A small indoor robot car has two flat decks, one above the other, with its boards and battery between them. Four of these pieces hold the decks apart.

- Gap between the decks: 60 mm, equal at all four places.
- Each deck is 2.3 mm thick and has one 5.5 mm hole on the piece's axis. The upper deck has a 1 mm washer over it.
- Load: up to 100 N downward on one piece, with sideways jerks when the car brakes or its arm swings.
- The upper deck must come off for service and go back without anyone holding the pieces.
- 800 a year.

Holding two decks 60 mm apart calls for a straight post with square ends and a thread in each. Standard 20 x 20 mm slotted extrusion in 6063 gives this by sawing and tapping, because its 4.2 mm core is already the right size for an M5 thread.

The 100 N hardly loads such a section. What matters is racking: a 20 mm square end stands more firmly on thin sheet than a slim round spacer would.

Both ends are tapped 13 mm deep. An M5 x 12 screw enters 9.7 mm through the bare deck and 8.7 mm through deck and washer, so it never bottoms. With separate threads, the lower screw keeps the post standing when the upper deck is lifted off. The saw sets the length, so all four are cut at one stop. The slots come with the stock.

CAD program (CadQuery, mm):

```python
"""Column."""

from math import hypot
import cadquery as cq

COLUMN_HEIGHT = 60
COLUMN_SLOT = [(10, 3.1), (8.2, 3.1), (8.2, 5.5), (6.6, 5.5), (3.9, 2.8)]  # 20 series, slot 6
COLUMN_CORE = 4.2

slot = (
    cq.Workplane("XY")
    .polyline([(x, -y) for x, y in COLUMN_SLOT] + COLUMN_SLOT[::-1])
    .close()
    .extrude(COLUMN_HEIGHT)
)

column = (
    cq.Workplane("XY")
    .box(20, 20, COLUMN_HEIGHT, centered=(True, True, False))
    .edges("|Z")
    .fillet(1.5)
)
for turn in (0, 90, 180, 270):
    column = column.cut(slot.rotate((0, 0, 0), (0, 0, 1), turn))

# the corners of the slots
column = (
    column.edges("|Z")
    .filter(lambda e: hypot(e.Center().x, e.Center().y) < 12)
    .fillet(0.4)
)

# the core, tapped M5 at both ends
result = (
    column.faces(">Z")
    .workplane(origin=(0, 0, 0))
    .hole(COLUMN_CORE)
    .faces(">Z")
    .workplane(origin=(0, 0, 0))
    .hole(5, 13)
    .faces("<Z")
    .workplane(origin=(0, 0, 0))
    .hole(5, 13)
)
```
